Face and body of a 24-port patch panel for indoor racks; 30,000 a year. In mm: x from the centre, y back from the front, z up from the bottom edge.

- Rack: EIA-310, 482.6 x 44 face, M6 on 465.1 x 31.75, 450 between posts.
- Jack noses, 14.5 x 16, stand in 24 columns at 17.4 pitch, undersides at z 21.9 (odd) and 3.9 (even). Each takes a 50 N push.
- Their holder (420.1 wide, z 1.65 to 42.35, behind y 1.5) hooks in with barbs 3 wide, 0.75 high, catching at y 6.1: below odd columns, above 2, 4, 8, 12, 16, 20, 24. Column 13 locates it. Full-height rims start at y 9.3.
- A sprung 6.5 cable bar at z 11.5 has outward tips at y 12, to x ±223.8, and arms at x ±215. It carries 30 N at y 102 and must not tip.
- M4 bonding screw.

The push on a jack and the overhanging cable bar decide the shape. One blank of 1.5 mm DC01 is stamped and folded in a progressive die, which 30,000 a year justifies, and powder coated.

Flanges 9.2 mm deep stiffen the pierced face: 50 N at mid-span bows it about 1.2 mm, where a flat strip would bow 10 mm even with clamped ends. Windows are 14.9 x 16.5 mm. The flange slots end at y 6.6, 0.5 mm behind the barbs' catch faces, so that these click in. Only column 13's slot, 3.4 mm long, locates the holder.

Each side wall has a 6.8 mm hole for the bar's tip and a fork at y 28 to 29.5 for its arm. With 15 N per arm, the fork takes 15 x 90 / 16.75 = 81 N. A tenon ties the wall's foot into the bottom flange. The left wall has a 4.5 mm earth hole.

The flange bends end at the ears, at x ±224.5 below and ±220.25 above. If they ran straight into the ears, folding would tear the sheet there, so a relief notch in the face parts each of these four bend ends from its ear. It is 1.5 mm wide, as the sheet is thick, and 2.75 mm deep from the edge: the bend takes up 2.25 mm, and the notch runs 0.5 mm past it.

The model, in CadQuery:

```python
"""Frame."""

import math

import cadquery as cq

PORTS, PITCH = 24, 17.4
WINDOW_W, WINDOW_H = 14.9, 16.5  # keystone standard: holds the jack's nose, 14.5 x 16, flush with the face
UPPER_SILL = 21.8
LOWER_SILL = 3.8
PORT_X = {n: (n - (PORTS + 1) / 2) * PITCH for n in range(1, PORTS + 1)}
SILL = {n: UPPER_SILL if n % 2 else LOWER_SILL for n in PORT_X}
WIDTH, HEIGHT, SHEET, EAR_R = 482.6, 44, 1.5, 1.5  # EIA-310 rack, 19 inch, 1U
RACK_X, RACK_Z, RACK_SLOT = 465.1, 31.75, (12, 7.5)  # EIA-310 hole spacing, for M6
BEND_R, CORNER_R, HOLE_R = 0.75, 0.75, 0.3  # inside the bends; corners of the blank and of its openings
RELIEF_W, RELIEF_D = 1.5, 2.75  # notches that part the ears from the ends of the flange bends, and run 0.5 past the bends
FLANGE_D, SIDE_X, SIDE_FRONT, SIDE_D = 9.2, 221, 4, 20
WING_X, WING_R = 210.5, 5  # both flanges widen here to carry the side wall
SIDE_FOOT, TENON_FRONT, TENON_BACK = 2.3, 7, 18  # the side wall ends in a tenon, over which the bottom flange is folded
FOOT_X, MORTISE_W, MORTISE_L = 224.5, 1.7, 11.1  # the end of that flange, and its slot for the tenon
MORTISE_LEAD = 2.5  # the slot is wider at the front, where the tenon enters first, and draws it into line
MORTISE = [(SIDE_X + (SHEET + i * width) / 2, (TENON_FRONT + TENON_BACK + j * MORTISE_L) / 2)
           for i, j, width in ((-1, -1, MORTISE_LEAD), (1, -1, MORTISE_LEAD), (1, 1, MORTISE_W), (-1, 1, MORTISE_W))]
TAIL_D, TAIL_TOP, GUSSET_Y, GUSSET_TOP, GUSSET_R = 29.5, 18, 24.5, 27, 3  # the wall's tail carries the lip
LIP_X, FORK_H, FORK_R = 211.5, 6.8, 1.2  # the lip is a fork, open inward, that holds the rod's arm up and down
TIP_HOLE = 6.8
EARTH_HOLE, EARTH_Y, EARTH_Z = 4.5, 14.5, 25  # in the left wall, bare of paint, for an M4 earth screw and toothed washer
TOP_SNAPS = (2, 4, 8, 12, 16, 20, 24)  # ports under the top flange's slots
BOTTOM_SNAPS = tuple(range(1, PORTS, 2))  # ports over the bottom flange's slots
SNAP_L, SNAP_END_L, SNAP_FRONT, SNAP_BACK = 10, 13, 3.8, 6.6
DATUM_PORT, DATUM_L = 13, 3.4  # this short slot places the holder along the face
FOLD, FLANGE_X = BEND_R + SHEET, SIDE_X - BEND_R
ROD_D = 6.5
ROD_Z = 11.5
ROD_Y = 102
ARM_X = 216.5
HEEL_X = 214.5
TIP_Y = 12
FORK_X = HEEL_X + (ARM_X - HEEL_X) * (TAIL_D - TIP_Y) / (ROD_Y - TIP_Y) + ROD_D / 2
FORK_Z, HOLE_Z = ROD_Z + (FORK_H - ROD_D) / 2, ROD_Z - (TIP_HOLE - ROD_D) / 2


def front(y):
    """Workplane seen from the front (x, z); its normal points forward."""
    return cq.Workplane("XZ", origin=(0, y, 0))


def snap_slot(n):
    """Middle and length of the slot in port n's column."""
    if n == PORTS:
        return PORT_X[n] + (SNAP_END_L - SNAP_L) / 2, SNAP_END_L
    return PORT_X[n], DATUM_L if n == DATUM_PORT else SNAP_L


def bend_section(plane, turn, centre):
    """A right-angled bend in the sheet, in the quadrant that starts at the angle turn."""
    def at(radius, angle):
        a = math.radians(turn + angle)
        return centre[0] + radius * math.cos(a), centre[1] + radius * math.sin(a)

    return (
        plane.moveTo(*at(BEND_R, 0))
        .lineTo(*at(FOLD, 0))
        .threePointArc(at(FOLD, 45), at(FOLD, 90))
        .lineTo(*at(BEND_R, 90))
        .threePointArc(at(BEND_R, 45), at(BEND_R, 0))
        .close()
    )


# right half of the face, with its ear
rack_slots = (
    cq.Workplane("XZ", origin=(RACK_X / 2, SHEET, HEIGHT / 2))
    .rarray(1, RACK_Z, 1, 2)
    .slot2D(*RACK_SLOT)
    .extrude(SHEET)
)
frame = (
    front(SHEET)
    .polyline([(0, FOLD), (FOOT_X, FOLD), (FOOT_X, RELIEF_D), (FOOT_X + RELIEF_W, RELIEF_D), (FOOT_X + RELIEF_W, 0),
               (WIDTH / 2, 0), (WIDTH / 2, HEIGHT), (FLANGE_X + RELIEF_W, HEIGHT), (FLANGE_X + RELIEF_W, HEIGHT - RELIEF_D),
               (FLANGE_X, HEIGHT - RELIEF_D), (FLANGE_X, HEIGHT - FOLD), (0, HEIGHT - FOLD)])
    .close()
    .extrude(SHEET)
    .edges("|Y and >X")
    .fillet(EAR_R)
    .cut(rack_slots)
)

# bottom and top flange, each with its wing
for turn, centre, z, end, corner in (180, FOLD, 0, FOOT_X, CORNER_R), (90, HEIGHT - FOLD, HEIGHT - SHEET, FLANGE_X, 0):
    flange = (
        cq.Workplane("XY", origin=(0, 0, z))
        .polyline([(0, FOLD), (end, FOLD), (end, SIDE_D), (WING_X, SIDE_D), (WING_X, FLANGE_D), (0, FLANGE_D)])
        .close()
        .extrude(SHEET)
    )
    for x, y, radius in (end, SIDE_D, corner), (WING_X, SIDE_D, WING_R), (WING_X, FLANGE_D, CORNER_R):
        if radius:
            flange = (
                flange.edges("|Z")
                .edges(cq.selectors.NearestToPointSelector((x, y, z + SHEET / 2)))
                .fillet(radius)
            )
    bend = bend_section(cq.Workplane("YZ"), turn, (FOLD, centre)).extrude(end)
    frame = frame.union(bend).union(flange)
frame = frame.cut(cq.Workplane("XY").polyline(MORTISE).close().extrude(SHEET))

# side wall, folded down from the top flange
side_bend = bend_section(front(SIDE_D), 0, (FLANGE_X, HEIGHT - FOLD)).extrude(SIDE_D - SIDE_FRONT)
wall = (
    cq.Workplane("YZ", origin=(SIDE_X, 0, 0))
    .polyline([(SIDE_FRONT, HEIGHT - FOLD), (SIDE_FRONT, SIDE_FOOT), (TENON_FRONT, SIDE_FOOT), (TENON_FRONT, 0),
               (TENON_BACK, 0), (TENON_BACK, SIDE_FOOT), (TAIL_D - FOLD, SIDE_FOOT), (TAIL_D - FOLD, TAIL_TOP),
               (GUSSET_Y, TAIL_TOP), (SIDE_D, GUSSET_TOP), (SIDE_D, HEIGHT - FOLD)])
    .close()
    .moveTo(TIP_Y, HOLE_Z)
    .circle(TIP_HOLE / 2)
    .extrude(SHEET)
    .edges("|X")
    .edges(cq.selectors.BoxSelector((SIDE_X, SIDE_FRONT - 1, -1), (SIDE_X + SHEET, TENON_BACK + 1, SIDE_FOOT + 1)))
    .fillet(CORNER_R)
    .edges("|X")
    .edges(cq.selectors.BoxSelector((SIDE_X, SIDE_D - 1, TAIL_TOP - 1), (SIDE_X + SHEET, GUSSET_Y + 1, GUSSET_TOP + 1)))
    .fillet(GUSSET_R)
)
frame = frame.union(side_bend).union(wall)

# lip with its fork
lip_bend = bend_section(
    cq.Workplane("XY", origin=(0, 0, SIDE_FOOT)), 0, (FLANGE_X, TAIL_D - FOLD)
).extrude(TAIL_TOP - SIDE_FOOT)
fork = (
    cq.Workplane("XZ", origin=(LIP_X, TAIL_D, FORK_Z))
    .rect(2 * (FORK_X - LIP_X), FORK_H)
    .extrude(SHEET)
    .edges("|Y")
    .fillet(ROD_D / 2)
)
lip = (
    cq.Workplane("XZ", origin=(LIP_X, TAIL_D, SIDE_FOOT))
    .rect(FLANGE_X - LIP_X, TAIL_TOP - SIDE_FOOT, centered=False)
    .extrude(SHEET)
    .cut(fork)
    .edges("|Y")
    .edges("<X")
    .fillet(FORK_R)
)
frame = frame.union(lip_bend).union(lip)
frame = frame.mirror("YZ", union=True)

# earth hole
frame = frame.cut(
    cq.Workplane("YZ", origin=(-SIDE_X, EARTH_Y, EARTH_Z)).circle(EARTH_HOLE / 2).extrude(-SHEET)
)

# windows
windows = (
    front(SHEET)
    .pushPoints([(x, SILL[n] + WINDOW_H / 2) for n, x in PORT_X.items()])
    .rect(WINDOW_W, WINDOW_H)
    .extrude(SHEET)
    .edges("|Y")
    .fillet(HOLE_R)
)
frame = frame.cut(windows)

# slots for the holder's barbs
for z, ports in (HEIGHT - SHEET, TOP_SNAPS), (0, BOTTOM_SNAPS):
    for x, length in map(snap_slot, ports):
        slot = (
            cq.Workplane("XY", origin=(x, (SNAP_FRONT + SNAP_BACK) / 2, z))
            .rect(length, SNAP_BACK - SNAP_FRONT)
            .extrude(SHEET)
            .edges("|Z")
            .fillet(HOLE_R)
        )
        frame = frame.cut(slot)

result = frame
```
